Two of these bars cross a grill basket's lid and anchor its spring latch, so 100,000 are needed a year. From the centre of the lid's frame, whose end sides are 2.5 mm stainless wire at x = ±99 mm and z = 0, the bars lie 12.5 mm apart under the frame, welded with 0.3 mm of sink, and two 2 mm wires are welded below them at x = ±60 mm, centred at z = -3.65 mm. The latch's two 1.6 mm tails cross both bars at x = ±86.5 mm, centred at z = -0.95 mm, and each tail brings a moment of 400 N·mm in the lid's plane that the pair of bars must take without relying on a weld at the inner one, at 230 °C.

The moment of 400 N·mm over 12.5 mm becomes a push of 32 N along each bar. A tail lying on a plain round wire would slide, so each crossing gets a seat with side walls.

The bar is 2 mm wire of 304, straightened and cut to 200 mm, so that its ends pass the middle of the frame's wires by 1 mm. With the weld sink its middle lies at z = -1.95 mm and its top at -0.95 mm, exactly the height of the tail's middle. So the seat is half a tail deep, 0.8 mm, and leaves 1.2 mm of the bar below it. It is 1.75 mm wide, which gives the 1.6 mm tail 0.15 mm of play.

Both seats are drilled across the wire in one clamping, so that they face the same way; bushes steady the drill, since it cuts with only part of its width. The ends are chamfered 0.3 mm.

The model, in OpenSCAD:

```openscad
// Guide wire, about its own middle, which lies 1.95 mm below that of the lid's frame; the seats open up, toward the frame.

$fn = 96;

WIRE_D = 2; // the bar
LATCH_D = 1.6;
OVERHANG = 1; // of each end past the middle of the frame's wire
END_CHAMFER = 0.3;
LID_X = 99;
TAIL_X = 86.5;
SEAT_D = LATCH_D + 0.15;
SEAT_DEPTH = LATCH_D / 2;
SEAT_Z = WIRE_D / 2 - SEAT_DEPTH + SEAT_D / 2;

module lid_wire() {
    length = 2 * (LID_X + OVERHANG);
    rotate([0, 90, 0])
        hull() {
            cylinder(d = WIRE_D, h = length - 2 * END_CHAMFER, center = true);
            cylinder(d = WIRE_D - 2 * END_CHAMFER, h = length, center = true);
        }
}

module seats() {
    for (x = [-TAIL_X, TAIL_X])
        translate([x, 0, SEAT_Z])
            rotate([90, 0, 0])
                cylinder(d = SEAT_D, h = 2 * WIRE_D, center = true);
}

difference() {
    lid_wire();
    seats();
}
```
